Between two thrust faces 4.6 mm apart, a small pinion spins on a hardened 2 mm pin in a servo's greased gear train, with 0.15 mm of end float in all. Measured from the lower face, it is fixed in a steel wheel's roof at 0.23 to 1.83 mm, through a 3.0 mm H6 bore with a 0.25 mm chamfer at its top, and drives a 48-tooth wheel of module 0.3 (shift -0.4) at 2.33 to 4.33 mm, on 9 mm centres and at 4:1. The stall torque on it is 0.15 N m, and the firm builds 20,000 servos a year.

Twelve teeth of module 0.3 on a 2 mm pin leave little metal. Unshifted, the root circle would be 2.85 mm, smaller than the bore of the wheel it has to hold. A shift of +0.4 raises it to 3.09, just above a 3.02 mm shank, and leaves about half a millimetre of wall over the pin.

The tooth force is 150 / 1.8 = 83 N, so the steel is 16MnCr5, case-hardened after hobbing, with the shank ground last. The press is 0.02 mm and no more, since the long seat closes the thin shank on the pin. I estimate that the loosest pair slips at 0.25 N m, to be tested.

The bore is reamed before hardening, and must gauge 2.02 to 2.04 mm after it, before the wheel is pressed on. The tightest press closes it by about 0.013 mm, which leaves at least 0.007 mm of play on a full 2 mm pin. The shank stands 0.15 mm out of the wheel as the rubbing face. The teeth are 2.7 mm long, which covers the driven wheel at either end of the float.

The part in CadQuery (millimetres):

```python
"""Second pinion, shank down. The shank's end is z = 0; at mid-float it lies 0.075 above the lower thrust face."""

from math import acos, cos, pi, radians, sin, tan
import cadquery as cq

STAGE_3 = (0.3, 12, 48, 0.4, 0.02)
PRESSURE_ANGLE = 20


def pinion_of(stage):
    return stage[0], stage[1], stage[3], 0


def tip_d(gear):
    module, count, shift, _ = gear
    return module * (count + 2 + 2 * shift)


PIN_D = 2
PIN_PLAY = 0.02
GEAR_BORE = PIN_D + PIN_PLAY
EDGE_BREAK = 0.1
SHANK_FILLET = 0.2
THRUST = 0.15
TOOTH_LEAD = 0.15
WHEEL_2_BORE = 3
WHEEL_2_PRESS = 0.02
SHANK_2_D = WHEEL_2_BORE + WHEEL_2_PRESS
BELL_ROOF = 1.6
PINION_2_FACE = 2.7


def polar(r, angle):
    return r * cos(angle), r * sin(angle)


def teeth(gear):
    """The outline of an involute spur gear with rounded roots, with a tooth on +X."""
    module, count, shift, thinning = gear
    angle = radians(PRESSURE_ANGLE)
    base, tip = module * count / 2 * cos(angle), tip_d(gear) / 2
    root = tip - 2.25 * module
    half = (pi / 2 + 2 * shift * tan(angle) - thinning / module) / count + tan(angle) - angle
    start = max(root + 0.25 * module, base)
    radii = [start + (tip - start) * (k / 4) ** 1.5 for k in range(5)]
    flank = [(r, half - tan(acos(min(base / r, 1))) + acos(min(base / r, 1))) for r in radii]
    foot, step = flank[0][1], 2 * pi / count
    outline = cq.Workplane("XY").moveTo(*polar(start, -foot))
    for k in range(count):
        turn = k * step
        rise = [polar(r, turn - a) for r, a in flank]
        fall = [polar(r, turn + a) for r, a in reversed(flank)]
        outline = (
            outline
            .threePointArc(rise[1], rise[2])
            .threePointArc(rise[3], rise[4])
            .threePointArc(polar(tip, turn), fall[0])
            .threePointArc(fall[1], fall[2])
            .threePointArc(fall[3], fall[4])
            .threePointArc(polar(root, turn + step / 2), polar(start, turn + step - foot))
        )
    return outline.close()


def tooth_leads(gear, z):
    """The ring that chamfers the ends of the teeth at z, where they slide into mesh."""
    tip_r = tip_d(gear) / 2
    return (
        cq.Workplane("XZ")
        .polyline([(tip_r - TOOTH_LEAD - 1, z + 1), (tip_r + 1, z + 1), (tip_r + 1, z - TOOTH_LEAD - 1)])
        .close()
        .revolve(360, (0, 0), (0, 1))
    )


gear = pinion_of(STAGE_3)
face = PINION_2_FACE
shank_d = SHANK_2_D
seat_l = BELL_ROOF

shank_l, shank_r, bore_r, tip_r = seat_l + THRUST, shank_d / 2, GEAR_BORE / 2, tip_d(gear) / 2 + 0.1
blank = (
    cq.Workplane("XZ")
    .moveTo(bore_r + EDGE_BREAK, 0)
    .lineTo(shank_r - THRUST, 0)
    .lineTo(shank_r, THRUST)
    .lineTo(shank_r, shank_l - SHANK_FILLET)
    .tangentArcPoint((SHANK_FILLET, SHANK_FILLET))
    .lineTo(tip_r, shank_l)
    .lineTo(tip_r, shank_l + face)
    .lineTo(bore_r + EDGE_BREAK, shank_l + face)
    .lineTo(bore_r, shank_l + face - EDGE_BREAK)
    .lineTo(bore_r, EDGE_BREAK)
    .close()
    .revolve(360, (0, 0), (0, 1))
)

result = (
    blank
    .intersect(teeth(gear).extrude(shank_l + face))
    .cut(tooth_leads(gear, shank_l + face))
)
```
